On one side of a pool robot, the handle's foot must slide along an arc, lock in any of four places and lift 125 N there. Measured from floor and robot's middle, with x toward the rear, the arc has a radius of 268 about x 33.5, height -70; the places are 6.4° apart, the first 16.4° forward of vertical. The foot is a pin with a 20 mm head, 189 to 191.6 from the middle plane, and a 16.7 mm collar out to 195.2. A sprung sleeve of 16.3 mm ends at 195.8 and can be pulled out by 3.8. Two frame posts, 8.3 mm thick at their tips, end 180 from the middle at x ±63.5, height 188, and take 4.2 mm screws; their spacing may vary. A moving track passes below at height 187.4 at x 0. Tension rollers of 56 mm turn under the part's ends, about x ±68, height 149. The top cover slopes down outward close above; at x 26, 184 from the middle, it leaves room up to a height of about 221. The panels outside leave an arc-shaped opening 24.3 wide. Wet, sunny service; 30,000 a year for this side.

The lifting load has to cross 127 mm between the posts while the pin may stand anywhere along the arc. A 4 mm web with an 8 mm deep roof over the pin's head does this, and its lower edge arches clear of the track. The roof takes the head in a channel 20.3 wide.

Outside, a rim 24 wide fills the panels' opening and has a 17 mm slot. Three pairs of teeth, 2.5 thick, narrow it to 12 between the four places. The collar passes under them; the sleeve can't pass until it is pulled out.

One post fits a round socket of 8.4, which places the part. The other socket is 1.4 longer along x, so varying posts don't strain it.

It is injection moulded in ASA for the sun. Grooves and pockets core out the thick web, so that it cools without deep sinks.

The model, in CadQuery:

```python
"""Near slot surround."""

import math
import cadquery as cq

GAP = 0.3  # play of the pin's head in its channel, and from the roof to the grooves
DRAFT = 1
LONG_DRAFT = 0.6  # the head's channel and the long screw hole
CLEAR = {2.9: 3.3, 3.5: 4, 4.2: 4.6}
SLOT_CENTRE, SLOT_R = (33.5, -70), 268
NOTCH_FIRST, NOTCH_PITCH, NOTCHES = -16.4, 6.4, 4
SLOT_W, SURROUND_W, SURROUND_Y, SLOT_TEETH_Y = 17, 24, (192, 200.5), 195.5
SLOT_TEETH_T = 2.5
SURROUND_SCREWS, WEB_Y, POST_SPIGOT = ((-63.5, 188), (63.5, 188)), (180, 184), 3
POST_SOCKET_D, SOCKET_BOSS_D, POST_PLAY = 8.4, 13, 1.4
WEB = [(-73, 182), (-68, 179), (-42, 173), (-36, 187), (40, 197), (45, 183), (68, 179), (73, 182), (73, 199), (57, 213.8), (38, 215), (26, 221), (4, 219.5), (-20, 216), (-33, 211), (-50, 203.3), (-73, 193)]  # between track and top cover
WEB_SLOPE, WEB_ROOT_Y, WEB_POCKETS = 56, 190, ((-54.7, 195), (58.5, 206.5))  # its face falls back under the cover
PIN_HEAD_D = 20


def lean(depth, draft=DRAFT):
    return abs(depth) * math.tan(math.radians(draft))


def polar(radius, angle, centre=(0, 0)):
    return (centre[0] + radius * math.cos(math.radians(angle)), centre[1] + radius * math.sin(math.radians(angle)))


def side(y):
    """The plane across the robot at y, with x and z as its axes."""
    return cq.Workplane("XZ", origin=(0, y, 0))


def boss(place, y, d, depth, draft=DRAFT):
    """A round post that narrows as it grows along y from its (x, z) place."""
    x, z = place
    return cq.Solid.makeCone(d / 2, d / 2 - lean(depth, draft), abs(depth), cq.Vector(x, y, z), cq.Vector(0, depth, 0))


def long_boss(place, y, width, depth, draft=DRAFT):
    """A post like boss, drawn out along x by the play between the posts."""
    end_width = width - 2 * lean(depth, draft)
    wires = [
        side(at).center(*place).slot2D(POST_PLAY + w, w).val()
        for at, w in ((y, width), (y + depth, end_width))
    ]
    return cq.Solid.makeLoft(wires, True)


def notch_angle(k):
    return 90 - NOTCH_FIRST - k * NOTCH_PITCH


def notch(k, above=0):
    """The (x, z) of the handle slot's notch k, or of a point so far above it."""
    return polar(SLOT_R + above, notch_angle(k), SLOT_CENTRE)


def slot_outline(y, width, above, ends):
    first, last = ends
    middle = (first + last) / 2
    top, bottom = above + width / 2, above - width / 2
    return (
        side(y)
        .moveTo(*notch(first, top))
        .threePointArc(notch(middle, top), notch(last, top))
        .threePointArc(polar(width / 2, notch_angle(last) - 90, notch(last, above)), notch(last, bottom))
        .threePointArc(notch(middle, bottom), notch(first, bottom))
        .threePointArc(polar(width / 2, notch_angle(first) + 90, notch(first, above)), notch(first, top))
        .close()
        .val()
    )


def slot(y, width, depth, draft=DRAFT, above=0, ends=(0, NOTCHES - 1)):
    """A curved slot that narrows by its draft as it grows along y."""
    return cq.Solid.makeLoft(
        [
            slot_outline(y, width, above, ends),
            slot_outline(y + depth, width - 2 * lean(depth, draft), above, ends),
        ],
        True,
    )


def web(y, depth):
    root = side(y).polyline(WEB).close().val()
    end = side(y + depth).polyline(WEB).close().offset2D(-lean(depth), "intersection").val()
    return cq.Solid.makeLoft([root, end], True)


inner, outer = SURROUND_Y
back, front = WEB_Y

# The handle's pin lifts the robot by a roof and a deep web behind the upper rail, which span two posts of the frame
surround = (
    cq.Workplane(obj=slot(front, SURROUND_W + 2 * lean(inner - front), inner - front))
    .union(
        cq.Workplane(
            obj=slot(WEB_ROOT_Y, 8, front - WEB_ROOT_Y, -WEB_SLOPE, SURROUND_W / 2 - 4.1, (-0.1, NOTCHES - 0.85))
        )
    )
    .intersect(cq.Workplane(obj=web(front, inner - front)))
    .union(cq.Workplane(obj=web(front, back - front)))
    .cut(cq.Workplane(obj=slot(inner, PIN_HEAD_D + GAP, back - inner, -LONG_DRAFT)))
)
for width, ends in ((2.8, (-0.15, 3.2)), (5.4, (0.7, 2.3))):  # cored out to an even wall
    surround = surround.cut(
        cq.Workplane(obj=slot(back, width, front - back, 5, SURROUND_W / 2 + GAP + width / 2, ends))
    )
for place in WEB_POCKETS:
    surround = surround.cut(cq.Workplane(obj=boss(place, back, 4, front - back, 5)))

fixed, free = SURROUND_SCREWS  # the round socket places the surround; the long one takes up the scatter between the posts
surround = (
    surround.union(cq.Workplane(obj=boss(fixed, back, SOCKET_BOSS_D, 0.2 - POST_SPIGOT)))
    .cut(cq.Workplane(obj=boss(fixed, back, POST_SOCKET_D, -POST_SPIGOT, -3)))
    .cut(side(back).center(*fixed).circle(CLEAR[4.2] / 2).extrude(back - front))
    .union(cq.Workplane(obj=long_boss(free, back, SOCKET_BOSS_D, 0.2 - POST_SPIGOT)))
    .cut(cq.Workplane(obj=long_boss(free, back, POST_SOCKET_D, -POST_SPIGOT, -3)))
    .cut(cq.Workplane(obj=long_boss(free, back, CLEAR[4.2] + 0.1, front - back, LONG_DRAFT)))
)

rim = (
    cq.Workplane(obj=slot(inner, SURROUND_W, outer - inner))
    .cut(cq.Workplane(obj=slot(SLOT_TEETH_Y, SLOT_W, outer - SLOT_TEETH_Y, -DRAFT)))
    .cut(cq.Workplane(obj=slot(SLOT_TEETH_Y, SLOT_W, inner - SLOT_TEETH_Y, -DRAFT)))
    .faces(">Y")
    .edges()
    .fillet(1)
)
surround = surround.union(rim)

for k in range(NOTCHES - 1):  # teeth between the notches
    x, z = notch(k + 0.5)
    for way in (1, -1):
        tooth = (
            side(SLOT_TEETH_Y)
            .transformed(offset=(x, z, 0), rotate=(0, 0, notch_angle(k + 0.5) - 90))
            .polyline([(way * a, way * b) for a, b in ((-5.5, 9.5), (-5.5, 8.4), (-3.5, 6), (3.5, 6), (5.5, 8.4), (5.5, 9.5))])
            .close()
            .extrude(-SLOT_TEETH_T)
        )
        surround = surround.union(tooth)

result = surround.mirror("XZ")
```
